Needed 100 times a year: the bar that holds one side of an instrument mast down on a vehicle's deck. It lies on the 2 mm deck sheet between two 20 mm square steel legs, 160 mm apart inside, to which it is welded. Under the sheet a solid bar has M5 threads 55 mm either side of the middle. Someone pushing the mast sideways can pull one of these points up with 260 N. The mast must come off with a hex key from above, and it stands outdoors.

The bar is square steel tube, 20 x 2 mm, like the legs that it is welded to, sawn to 160 mm. A bolt through the full height would need to be long and could crush the tube. Instead I let the bolt's head sit inside, on the lower wall. At 55 mm either side of the middle a 5.5 mm hole passes the bolt through the lower wall, and the hole above it is opened to 10 mm, so an 8.5 mm cap head and its key go in from the top. An M5 x 16 then reaches 12 mm into the bar under the deck.

The lower wall carries the pull: 260 N in the middle of its 16 mm span, borne by some 20 mm of its length beside the hole, gives about 80 MPa, well within mild steel. The holes are drilled before welding, and the coat goes on afterwards.

Rain falls in through the two 10 mm holes, the bolts' heads cover the holes below and the legs close the ends, so without a drain water would stand up to 16 mm deep inside and rust the wall that carries the pull. A 6 mm hole through one side wall at mid-length lets it out onto the deck. It is centred 4.5 mm above the deck, so that its lower edge cuts 0.5 mm into the tube's inside floor and leaves no lip to hold water back. That shallow groove is 55 mm from either bolt.

The model, in CadQuery:

```python
"""Mast foot bar, along z about its middle; its top faces +y, and the deck lies at y = -10."""

import cadquery as cq

SIDES = (1, -1)
CLEAR = {3: 3.4, 4: 4.5, 5: 5.5, 6: 6.6, 8: 9}  # ISO 273 medium
TUBE = 20
WALL = 2
MAST_W = 200
MAST_BAR_L = MAST_W - 2 * TUBE
MAST_BOLT_Y, MAST_ACCESS = 55, 10
MAST_DRAIN, MAST_DRAIN_UP = 6, 4.5  # diameter, and its middle over the deck: it cuts 0.5 into the inside floor and leaves no lip


def square_tube(size, length):
    inside = cq.Workplane("XY").box(size - 2 * WALL, size - 2 * WALL, length)
    return cq.Workplane("XY").box(size, size, length).edges("|Z").fillet(WALL).cut(inside)


bar = (
    square_tube(TUBE, MAST_BAR_L)
    .copyWorkplane(cq.Workplane("ZX", origin=(0, TUBE / 2, 0)))
    .pushPoints([(s * MAST_BOLT_Y, 0) for s in SIDES])
    .cboreHole(CLEAR[5], MAST_ACCESS, WALL)
    # drilled from one side, as far as the tube's middle
    .copyWorkplane(cq.Workplane("YZ", origin=(TUBE, 0, 0)))
    .pushPoints([(MAST_DRAIN_UP - TUBE / 2, 0)])
    .hole(MAST_DRAIN, TUBE)
)

result = bar
```
